Trolley wheels and pallet feet will hit this part every week. It is the low wall round both sides and the front of a driverless indoor tug; it hides wheels and casters, and lets some air in at the front corners.

z is from the floor, y aft from a line 60 mm behind the drive axle, x from the centre line. The floor plate is 514 wide, z = 44 to 50; ahead of the front wall it narrows to 420 and runs on as a deck. The rear wall is 514 wide and ends at y = 330. The front cover above starts at z = 140, y = -316, leans forward 10° going up, and has corners of radius 32. Light strips start at z = 125.5 and end at y = 193; the side covers' edge behind them is at z = 163. A rear deck rests on you at z = 124 from y = 230 to 324. A scanner of 104 diameter stands on the deck at y = -353. Two sensor leads pass at x = ±170, on the deck.

Keep 35 clear of the floor and within x = ±265. 120 a year.

Glancing hits call for steel that dents rather than cracks, so I use S235, 3 mm thick. It is one strip, laser cut flat, with both front corners rolled to 31 mm inside, and it is welded to floor and rear wall. The sides lie at x = 257 to 260, flat against the 514 mm plates.

The side walls run from z = 42 to 125, just under the light strips; at the front corners the lower edge dips to 36. The front wall leans 10° with the cover above. Its lower edge is cut away over 421 mm, where the deck passes through. A notch 76 wide clears the back of the scanner and leaves 10 mm of wall above the deck, and two small notches let the sensor leads out.

Behind each light strip the side rises to z = 160 and closes the gap under the cover. It then drops to a ledge at 124 for the rear deck. Four vents 5 mm wide run round each front corner. The strip is too long to tumble, so its edges are broken by 0.3 mm with a brush.

The part in CadQuery (millimetres):

```python
"""Skirt. One strip round both sides and the leaning front, with four vents round each corner."""

from math import cos, radians, sin, tan
import cadquery as cq

SIDES = (1, -1)  # left, right
HALF_W = 260
EDGE_BREAK = 0.3  # cut edges that a hand meets are brushed to this, where the piece is too large or too thin to tumble
LEAN, FACE_Y, FACE_Z = 10, -316, 140
FACE = cq.Plane((0, FACE_Y, FACE_Z), xDir=(1, 0, 0), normal=(0, -cos(radians(LEAN)), -sin(radians(LEAN))))
BASE_Z = 44
BASE_T = 6
DECK_HALF = 210
DECK = BASE_Z + BASE_T
SKIRT_T, SKIRT_BACK, SKIRT_R, SKIRT_FOOT, SKIRT_TOP, SKIRT_REAR = 3, 3, 34, 42, 125, 338
VENTS, VENT_V, VENT_PITCH, VENT_W, VENT_X, VENT_STEP = 4, -31, 13, 5, 200, 3
LEDGE_Z = 124
HOOD_X = 170


def side_view(plane, v, w):
    """y and z of the place at v along a leaning face and w out of it."""
    return plane.toWorldCoords((0, v, w)).toTuple()[1:]


def face_y(z, behind):
    """y at height z of the plane that lies so far behind the front face."""
    return FACE_Y - (z - FACE_Z) * tan(radians(LEAN)) + behind / cos(radians(LEAN))


def mirrored(half):
    """All corners of an outline that is symmetric about its v axis, from those on the right."""
    return half + [(-c[0], *c[1:]) for c in reversed(half)]


def plate(workplane, corners, t):
    """Extrudes an outline through corners (u, v) or (u, v, radius), of which the first is sharp."""
    points = [cq.Vector(c[0], c[1]) for c in corners]
    profile = workplane.moveTo(points[0].x, points[0].y)
    for k in range(1, len(corners)):
        point = points[k]
        if len(corners[k]) == 2:
            profile = profile.lineTo(point.x, point.y)
            continue
        a = (point - points[k - 1]).normalized()
        b = (points[(k + 1) % len(points)] - point).normalized()
        setback = corners[k][2] * tan(a.getAngle(b) / 2)
        start, end = point - a * setback, point + b * setback
        profile = profile.lineTo(start.x, start.y).tangentArcPoint(end, relative=False)
    return profile.close().extrude(t)


def break_edges(sheet, t, size):
    """Chamfers the cut edges on both faces of a sheet of thickness t."""
    body = sheet.val()

    def is_cut(edge):
        if abs(edge.Length() - t) < 1e-3:
            return False
        middle = edge.positionAt(0.5)
        normals = [face.normalAt(middle) for face in edge.ancestors(body, "Face").Faces()]
        return normals[0].dot(normals[-1]) < 0.5

    return sheet.edges().filter(is_cut).chamfer(size)


back, half, run_out, blend = SKIRT_BACK + SKIRT_R, HALF_W - SKIRT_R, 1.5, 5  # the edges of each corner blend into those of the walls
low, high = [(z - FACE_Z - (back + run_out) * sin(radians(LEAN))) / cos(radians(LEAN)) for z in (SKIRT_FOOT, SKIRT_TOP)]
sill = (DECK - FACE_Z - SKIRT_BACK * sin(radians(LEAN))) / cos(radians(LEAN))
side_wall = [
    side_view(FACE, low, -back), (face_y(SKIRT_FOOT, back + run_out), SKIRT_FOOT, blend), (295, SKIRT_FOOT, 60), (SKIRT_REAR, 50, 8), (SKIRT_REAR, LEDGE_Z, 12),
    (225, LEDGE_Z, 4), (213, 160, 3), (190, 160, 2), (195, 146, 4), (195, SKIRT_TOP, 1.5), (face_y(SKIRT_TOP, back + run_out), SKIRT_TOP, blend), side_view(FACE, high, -back),
]
front_wall = mirrored([
    (HOOD_X - 6, sill), (HOOD_X - 6, sill + 12, 4), (HOOD_X + 6, sill + 12, 4), (HOOD_X + 6, sill),  # marker sensor's lead
    (DECK_HALF + 0.5, sill), (DECK_HALF + 0.5, low), (half, low), (half, high), (half - run_out, high, blend), (half - 24, high + 5, 20),
    (38, high + 5, 3), (38, sill + 10, 6),  # the scanner stands in this notch
])

skirt = plate(cq.Workplane(FACE).workplane(offset=-SKIRT_BACK - SKIRT_T), front_wall, SKIRT_T)

# x across and y to the rear, square to the leaning face
bend_plane = cq.Plane(FACE.toWorldCoords((0, low, -SKIRT_BACK)), xDir=(1, 0, 0), normal=FACE.yDir)
inner_r, diagonal = SKIRT_R - SKIRT_T, sin(radians(45))

for side in SIDES:
    corner = (
        cq.Workplane(bend_plane)
        .moveTo(side * half, 0)
        .threePointArc((side * (half + SKIRT_R * diagonal), SKIRT_R * (1 - diagonal)), (side * HALF_W, SKIRT_R))
        .lineTo(side * HALF_W, SKIRT_R + 1)
        .lineTo(side * (HALF_W - SKIRT_T), SKIRT_R + 1)
        .lineTo(side * (HALF_W - SKIRT_T), SKIRT_R)
        .threePointArc((side * (half + inner_r * diagonal), SKIRT_R - inner_r * diagonal), (side * half, SKIRT_T))
        .close()
        .extrude(high - low)
    )
    wall_x = side * (HALF_W - SKIRT_T / 2) - SKIRT_T / 2
    wall = plate(cq.Workplane("YZ", origin=(wall_x, 0, 0)), side_wall, SKIRT_T)
    skirt = skirt.union(corner).union(wall)

    for k in range(VENTS):
        v, start = VENT_V - k * VENT_PITCH, VENT_X + k * VENT_STEP
        slot = (
            cq.Workplane(FACE)
            .moveTo(side * (start + HALF_W + 5) / 2, v)
            .slot2D(HALF_W + 5 - start, VENT_W)
            .extrude(-back)
        )
        slot_end = (
            cq.Workplane("YZ", origin=(side * HALF_W, 0, 0))
            .moveTo(*side_view(FACE, v, -back))
            .circle(VENT_W / 2)
            .extrude(-side * SKIRT_T)
        )
        skirt = skirt.cut(slot).cut(slot_end)

result = break_edges(skirt, SKIRT_T, EDGE_BREAK)
```
